This bracket carries a servo motor on its machine and holds the front bearing. Distances are behind the mounting face.

- Machine: 80 mm square flange, pilot 70 h7 and 3 mm high, four M6 bolts on a 90 mm circle at 45°, their 10 mm heads on the motor's side
- Oil seal 17 x 30 x 7, flush with the pilot's end
- Ball bearing 20 x 47 x 14, rear face at 21.2 mm, free to slide; ahead of it a wave washer, 46.6 mm across, 2.2 mm high, pressing with 90 N
- Frame: joint at 18.5 mm, bore 74 mm, to be centred and sealed to IP65
- Four M3 screws from behind, at (36, 21.5) mm as seen from the front and each quarter turn, reaching 9.7 mm past the joint
- Potted winding: starts at 21.9 mm inside radius 34.4, and at 24.3 mm outside it
- Loads: 558 N across at the bearing, 7.2 N m of torque
- 50,000 a year

Seats on both sides, pockets and 50,000 pieces a year point to die casting in A380, with turning only where something fits. The bearing seat and the 73.95 mm spigot are turned together, so the bearing runs true to the frame.

The spigot is 5.2 mm long. It holds a groove for an O-ring of 1.5 mm cord, squeezed to 1.15 mm, and 2.1 mm of plain register beyond it. It ends at 23.7 mm, 0.6 mm short of the winding.

The bearing boss has a 4 mm wall at its mouth and eight ribs out to the spigot, which carry the 558 N. Behind the 8 mm flange the corners are cut back round the bolt heads.

Pockets in the front face keep the casting from being solid. They are 3.5 mm deep over the M3 holes, which leaves 1.5 mm above the drill's point, and 14.5 mm beside them. The holes are tapped 11 mm deep for the 9.7 mm of screw.

The model, in CadQuery:

```python
"""Front bracket.

z is 0 at the mounting face and points forward along the shaft, so all that lies behind the face is negative; x runs right and y up, seen from the front.
"""

import math
import cadquery as cq

SIDE = 80
RELIEF_R = 6.5  # the reliefs clear the heads of the mounting bolts
FLANGE_Z = -8
FRAME_FRONT = -18.5
TIE_AT = (36, 21.5)
LEAD_IN = 0.5
SLIP = 0.05  # play of the spigots, which covers the scatter of turning
STOCK = 0.5  # left on the die castings where they are turned
OUTER_DRAFT, INNER_DRAFT, CAST_R = 1.2, 2.5, 1
FLANGE_R = 6.5
PILOT_D, PILOT_H = 70, 3
BOLT_CIRCLE, BOLT_HOLE, BOLT_CHAMFER = 90, 6.6, 0.4
FRONT_FLAT = 25
PILOT_RIM, SEAL_BOSS_D, PILOT_RIB, PILOT_RIBS = 3.5, 38, 3, 4
FACE_RIM, FACE_POCKET_NEAR, FACE_POCKETS = 2, 13.5, [(25, -3.5), (19, -14.5)]  # each step's far side and floor
FRONT_BEARING = (20, 47, 14)
BEARING_PLAY = 0.01
SEAL_D = 30
SEAL_W = 7
SEAL_SEAT_Z, SEAL_LIP_D, WAVE_SEAT_Z = PILOT_H - SEAL_W, 26, -5
SPIGOT_L, SPIGOT_WALL, SPIGOT_LIP = 5.2, 3.2, 2  # 2.1 of plain register lie beyond the O-ring
GROOVE_W = 2
GROOVE_DEEP = 1.15
GROOVE_LAND = 0.6
FRONT_BOSS_D, FRONT_BOSS_Z, FRONT_RIB, FRONT_RIBS = 55, -21.3, 3.5, 8
TIE_TAP = 11
TIE_DRILL = 13
CORE_D = 74


def polar(r, angle):
    return r * math.cos(math.radians(angle)), r * math.sin(math.radians(angle))


def around(tool, count):
    """Copies of a tool, evenly spaced about the shaft."""
    return tool.newObject([tool.rotate((0, 0, 0), (0, 0, 1), 360 * k / count).val() for k in range(count)])


def lean(depth, draft):
    return abs(depth) * math.tan(math.radians(draft))


def drafted(sketch, z0, z1, draft):
    """Extrudes a sketch from z0 to z1 and gives its walls a draft, so that it narrows toward z1."""
    return cq.Workplane("XY", origin=(0, 0, z0)).placeSketch(sketch).extrude(z1 - z0, taper=draft)


def lofted(outline, z0, z1, draft):
    """A drafted pocket from its mouth at z0 to its floor at z1; outline gives the sketch for an inset of the walls."""
    mouth, floor = outline(0), outline(lean(z1 - z0, draft))
    return cq.Workplane("XY", origin=(0, 0, z0)).placeSketch(mouth, floor.moved(cq.Location(cq.Vector(0, 0, z1 - z0)))).loft()


def revolved(points):
    """A solid of revolution about the shaft, from (radius, z)."""
    return cq.Workplane("XZ").polyline(points).close().revolve(360, (0, 0, 0), (0, 1, 0))


def corners(x, radius, reach=SIDE / 2 + 10):
    """What lies beyond x in each quarter, with a round inner corner."""
    return cq.Sketch().rarray(x + reach, x + reach, 2, 2).rect(reach - x, reach - x).reset().vertices().fillet(radius)


def sector(r0, r1, count, rib, first, radius, inset):
    """One of the pockets between radial ribs, with its walls moved in by inset."""
    half = 180 / count
    inner, outer = r0 + inset, r1 - inset

    def at(r, side):
        return polar(r, first + half + side * (half - math.degrees(math.asin((rib / 2 + inset) / r))))

    return (
        cq.Sketch()
        .arc(at(inner, -1), at(inner, 0), at(inner, 1))
        .segment(at(inner, 1), at(outer, 1))
        .arc(at(outer, 1), at(outer, 0), at(outer, -1))
        .segment(at(outer, -1), at(inner, -1))
        .assemble()
        .vertices()
        .fillet(radius - inset)
    )


def spigot(bore, z):
    """Outline of a spigot with its O-ring groove, from the joint face at z to its end."""
    r, floor = (bore - SLIP) / 2, bore / 2 - GROOVE_DEEP
    steps = [(r, 0), (r, GROOVE_LAND), (floor, GROOVE_LAND), (floor, GROOVE_LAND + GROOVE_W), (r, GROOVE_LAND + GROOVE_W), (r, SPIGOT_L - LEAD_IN), (r - LEAD_IN, SPIGOT_L)]
    return [(x, z - h) for x, h in steps]


def face_pocket(near, far, inset):
    """One of the eight pockets that core out the flange between the pilot and the bolts, with its walls moved in by inset."""
    length = SIDE / 2 - FACE_RIM - inset
    return (
        cq.Sketch()
        .push([(length / 2, (near + far) / 2)])
        .rect(length, far - near - 2 * inset)
        .reset()
        .circle(PILOT_D / 2 + FACE_RIM + inset, mode="s")
        .reset()
        .vertices()
        .fillet(1.5 - inset)
    )


def face_cores():
    """Each pocket is shallow over the tie screw's thread and deep beside it."""
    shallow, deep = [
        lofted(lambda inset: face_pocket(FACE_POCKET_NEAR, far, inset), STOCK, floor, INNER_DRAFT).faces("<Z").edges().fillet(0.7)
        for far, floor in FACE_POCKETS
    ]
    return around(shallow.union(deep).mirror("XZ", union=True), 4)


def front_casting():
    nose, joint, tail = PILOT_H + STOCK, FRAME_FRONT - STOCK, FRAME_FRONT - SPIGOT_L - STOCK
    spigot_r, boss = CORE_D / 2 + STOCK, FRONT_BOSS_Z - STOCK
    flange = drafted(cq.Sketch().rect(SIDE, SIDE).vertices().fillet(FLANGE_R), STOCK, joint, OUTER_DRAFT)
    reliefs = drafted(corners(FRONT_FLAT, RELIEF_R), joint, FLANGE_Z, OUTER_DRAFT)
    barrel = cq.Workplane("XY", origin=(0, 0, tail)).circle(spigot_r).extrude(nose - tail)

    # ribbed recess in the pilot, and pockets round the bearing boss
    def recess_outline(inset):
        return sector(SEAL_BOSS_D / 2, PILOT_D / 2 - PILOT_RIM, PILOT_RIBS, PILOT_RIB, 45, 2.5, inset)

    def pocket_outline(inset):
        return sector(FRONT_BOSS_D / 2, CORE_D / 2 - SPIGOT_WALL, FRONT_RIBS, FRONT_RIB, 0, 2.2, inset)

    recess = lofted(recess_outline, nose, STOCK, 2 * INNER_DRAFT).faces("<Z").edges().fillet(CAST_R)
    pocket = lofted(pocket_outline, boss, WAVE_SEAT_Z, INNER_DRAFT).faces(">Z").edges().fillet(CAST_R)
    return (
        flange.cut(reliefs)
        .union(barrel)
        .cut(around(recess, PILOT_RIBS))
        .cut(face_cores())
        .cut(around(pocket, FRONT_RIBS))
    )


def front_face_outline():
    """The turned mounting face, pilot and seal seat, from the outside in."""
    pilot, seal = (PILOT_D - 0.02) / 2, SEAL_D / 2
    return [(SIDE, 0), (pilot, 0), (pilot, PILOT_H - LEAD_IN), (pilot - LEAD_IN, PILOT_H), (seal + LEAD_IN, PILOT_H), (seal, PILOT_H - LEAD_IN), (seal, SEAL_SEAT_Z), (SEAL_LIP_D / 2, SEAL_SEAT_Z)]


def front_inner_outline():
    """The turned bearing seat, boss face, spigot and joint face, from the inside out."""
    seat, lip = (FRONT_BEARING[1] + BEARING_PLAY) / 2, CORE_D / 2 - SPIGOT_LIP
    boss = [(seat, FRONT_BOSS_Z + LEAD_IN), (seat + LEAD_IN, FRONT_BOSS_Z), (lip - LEAD_IN, FRONT_BOSS_Z), (lip, FRONT_BOSS_Z - LEAD_IN), (lip, FRAME_FRONT - SPIGOT_L)]
    return [(SEAL_LIP_D / 2, WAVE_SEAT_Z), (seat, WAVE_SEAT_Z), *boss, *spigot(CORE_D, FRAME_FRONT)[::-1], (SIDE, FRAME_FRONT)]


def tie_hole(d, depth, tap_d, tap_depth):
    """A hole from the joint face forward, with a 140 degree point; a thread stands at its major diameter."""
    steps = [(0, 0), (tap_d / 2, 0), (tap_d / 2, tap_depth), (d / 2, tap_depth), (d / 2, depth), (0, depth + lean(d / 2, 20))]
    return revolved(steps).translate((*TIE_AT, FRAME_FRONT))


def from_behind(z):
    """A workplane that looks rearward, y up."""
    return cq.Workplane(cq.Plane((0, 0, z), (-1, 0, 0), (0, 0, -1)))


bracket = front_casting().intersect(revolved(front_face_outline() + front_inner_outline()))
bracket = (
    bracket.copyWorkplane(from_behind(FLANGE_Z))
    .polarArray(BOLT_CIRCLE / 2, 45, 360, 4)
    .cskHole(BOLT_HOLE, BOLT_HOLE + 2 * BOLT_CHAMFER, 90)
)
bracket = bracket.cut(around(tie_hole(2.5, TIE_DRILL, 3, TIE_TAP), 4))

result = bracket
```
